Each wrist joint of a milking arm needs a shell that holds its drive and joins it at right angles to the neighbouring link. Datum is the crossing of the drive's axis and the link's axis. The drive enters from the front: a 74 mm flange seats 21 mm ahead of the datum on eight M3 screws, 64 mm circle, and a 57.9 mm body passes behind it. The next link turns 42 mm ahead, and its rubber band slides on a 79 mm land. To the side, at 50 mm, a 72 mm spigot enters 10 mm deep, with six radial M3 threads 4.5 mm in and a 4 mm pin toward the rear. A second rubber band, stretched on a 79 mm seat 8 mm wide, covers these screws and the pin's slot. Behind, four M3 pillars on a 66.4 mm circle carry a circuit board, under a cap that meets the shell on a 25° slope, 30 mm back on the axis. Leads run from the board into the side opening. The brake holds 40 N m; wash water is daily. 30 a year.

The shape is a T of two thin tubes with a seat ring inside. Milling it from solid would cut away most of the block, so it is sand cast in A356 and machined where things fit.

The barrel is 82 mm outside with a 3.5 mm wall, the branch 80 mm. At the branch's mouth, 79 over 72 mm, the 40 N m give 40,000 / 15,000 mm³ = 2.7 MPa, and up to four times that, 11 MPa, at the edges of the screw holes. Sand-cast A356 yields at 80 MPa or more. Load does not set the walls.

The seat ring is 12 mm thick and bored to 58 mm. It has eight M3 threads for the drive, four for the pillars, a groove for an O-ring and a hole for a 2.5 mm dowel that sets the motor's angle. The twelve threads run right through, outside the O-ring, so screws and pillars go in with thread locker, which seals them.

Behind the ring the cored room opens into the branch, so the leads pass beside the motor. The rim slopes up toward the branch, which leaves the shell tallest where the branch joins it. Just inside the rim, a 76 mm bore centres the cap.

The part in CadQuery (millimetres):

```python
"""Wrist housing. The origin is the datum; the front looks toward -z, the branch toward +x."""

import math
import cadquery as cq

CLEAR = {2.5: 2.9, 3: 3.4, 4: 4.5, 5: 5.5, 6: 6.6, 8: 9}
CONE = 2.24  # ISO 10642 head, in thread diameters
SUNK = 0.2  # countersunk heads lie this far under the face
PLAY = 0.04
LEAD_IN = 0.5
DOWEL_D = 4
PIN_D = 2.5
DOWEL_IN = 5
WRIST_OFFSET = 92
SEAM_GAP = 0.5

d, branch_d, wall, blend, front, top, seam, slant = 82, 80, 3.5, 3, 41.5, 81, 30, 25
band_w, band_over, band_seat = 8, 1.2, 79
mouth_d, mouth_deep, radial_n, radial_m, radial_at = 72, 10, 6, 3, 4.5
# high-torque strain wave unit, size 14
flange_pcd, flange_m, unit_z = 64, 3, -24
# frameless motor 50 x 14 in its own housing
can_d, can_flange, ring = 58, 3, 12
# rear bearings, brake, encoders and board
pillar_r, pillar, board_z = 33.2, 75, 65

PILLAR_SPOT = 7.5
LIP_DEEP = 4
O_GROOVE_W = 0.78
O_GROOVE_DEEP = 1.3

room_r = d / 2 - wall
lip_r = room_r + 0.5  # the bore that centres the cap
lip_z = round(seam - lip_r * math.tan(math.radians(slant)) - LIP_DEEP - 2)
mouth_z = -front - SEAM_GAP  # where the next link begins
land = band_over + 0.2  # the band's edge runs on it
seat_z = unit_z + can_flange
ring_z = seat_z + ring
pillar_z = board_z - pillar
WRIST_BRANCH = WRIST_OFFSET + mouth_z
CAST_STOCK, CAST_R = 2.5, 3


def about_z(points):
    """A round piece from corners (radius, z), revolved about z."""
    return cq.Workplane("XZ").polyline(points).close().revolve(360, (0, 0, 0), (0, 1, 0))


def about_x(points):
    """A round piece from corners (x, radius), revolved about x."""
    return cq.Workplane("XZ").polyline(points).close().revolve(360, (0, 0, 0), (1, 0, 0))


def countersunk(m, deep):
    """A countersunk clearance hole below z = 0."""
    head, bore = CONE * m / 2 + SUNK, CLEAR[m] / 2
    return about_z([(0, 0.5), (head, 0.5), (head, 0), (bore, bore - head), (bore, -deep), (0, -deep)])


def dowel_hole(d, deep):
    """A blind reamed hole below z = 0."""
    return about_z([(0, 1), (d / 2, 1), (d / 2, -deep), (0, -deep - 0.3 * d)])


def mouth_cut(length):
    """What is machined off a link's end to take an output flange: bore, seat of the band, holes of the radial screws, slot of the dowel."""
    r, seat_r = mouth_d / 2, band_seat / 2
    mouth_wall = seat_r - r
    slot_depth = radial_at + DOWEL_D / 2 + 0.5
    cut = about_x([(length, 0), (length, r + LEAD_IN), (length - LEAD_IN, r), (length - mouth_deep, r), (length - mouth_deep, 0)])
    cut = cut.union(about_x([(length, seat_r), (length, d / 2 + 5), (length - band_w, d / 2 + 5), (length - band_w, seat_r)]))
    screw = countersunk(radial_m, mouth_wall + 1).translate((length - radial_at, 0, seat_r))
    for k in range(radial_n):
        cut = cut.union(screw.rotate((0, 0, 0), (1, 0, 0), (k + 0.5) * 360 / radial_n))
    slot = cq.Workplane("XY").box(slot_depth, DOWEL_D + PLAY, 2 * mouth_wall + 2)
    return cut.union(slot.translate((length - slot_depth / 2, 0, seat_r)))


def housing_body(length):
    """Barrel and side branch with their blend, longer than the casting."""
    barrel = cq.Workplane(cq.Plane((0, 0, 0), (-1, 0, 0), (0, 0, 1))).cylinder(2 * top + 60, d / 2)
    branch = cq.Workplane(cq.Plane((0, 0, 0), (0, 0, 1), (1, 0, 0))).cylinder(
        length + 30, branch_d / 2, centered=(True, True, False)
    )
    return (
        barrel.union(branch)
        .edges()
        .filter(lambda e: e.geomType() not in ("LINE", "CIRCLE"))
        .fillet(blend)
    )


def housing_room(length, neck_r):
    """The cored room behind the seat ring, with the cable window into the branch."""
    sill, wall = ring_z + 4, d / 2 + 1
    window = about_x([(0, 0), (0, neck_r), (wall + CAST_R, neck_r), (wall + CAST_R, 0)]).cut(
        cq.Workplane("XY", origin=(0, 0, sill)).rect(200, 200).extrude(-100)
    )
    neck = (
        cq.Workplane("XZ")
        .moveTo(wall, 0)
        .lineTo(wall, neck_r - CAST_R)
        .tangentArcPoint((wall + CAST_R, neck_r), relative=False)
        .lineTo(length + 30, neck_r)
        .lineTo(length + 30, 0)
        .close()
        .revolve(360, (0, 0, 0), (1, 0, 0))
    )
    barrel_room = (
        cq.Workplane("XZ")
        .moveTo(0, ring_z)
        .lineTo(room_r - 3, ring_z)
        .tangentArcPoint((room_r, ring_z + 3), relative=False)
        .lineTo(room_r, lip_z)
        .lineTo(lip_r, lip_z)
        .lineTo(lip_r, top + 30)
        .lineTo(0, top + 30)
        .close()
        .revolve(360, (0, 0, 0), (0, 1, 0))
        .rotate((0, 0, 0), (0, 0, 1), 180)
    )
    return window.union(neck).union(barrel_room)


def joint_housing(length, neck_r):
    bore, groove, blend_r = can_d / 2, can_d / 2 + O_GROOVE_W, d / 2 + blend + 1
    # The slanted seam between a housing and its cap.
    tilt = math.radians(slant)
    cap_plane = cq.Plane((0, 0, seam), (0, 1, 0), (-math.sin(tilt), 0, math.cos(tilt)))
    housing = (
        housing_body(length)
        .cut(cq.Workplane(cap_plane).rect(400, 400).extrude(200))
        .cut(cq.Workplane("XY", origin=(0, 0, -front)).rect(400, 400).extrude(-200))
        .cut(cq.Workplane("YZ", origin=(length, 0, 0)).rect(400, 400).extrude(100))
        .cut(housing_room(length, neck_r))
    )
    housing = housing.cut(about_z([
        (0, -front), (room_r, -front), (room_r, seat_z), (groove, seat_z), (groove, seat_z + O_GROOVE_DEEP),
        (bore, seat_z + O_GROOVE_DEEP), (bore, ring_z), (0, ring_z),
    ]))
    housing = housing.cut(about_z([
        (band_seat / 2, -front), (blend_r, -front), (blend_r, land - front), (band_seat / 2, land - front),
    ]))
    housing = (
        housing.copyWorkplane(cq.Workplane("XY", origin=(0, 0, ring_z)))
        .polarArray(flange_pcd / 2, 22.5, 360, 8)
        .hole(flange_m, ring)
    )
    motor_pin = (
        dowel_hole(PIN_D, DOWEL_IN + 1)
        .rotate((0, 0, 0), (1, 0, 0), 180)
        .translate((flange_pcd / 2, 0, seat_z))
    )
    return (
        housing.cut(motor_pin)
        .copyWorkplane(cq.Workplane("XY", origin=(0, 0, ring_z + 4)))
        .polarArray(pillar_r, 45, 360, 4)
        .cboreHole(3, PILLAR_SPOT, ring_z + 4 - pillar_z, ring + 4)
    )


housing = joint_housing(WRIST_BRANCH, mouth_d / 2 - CAST_STOCK).cut(mouth_cut(WRIST_BRANCH))

result = housing
```
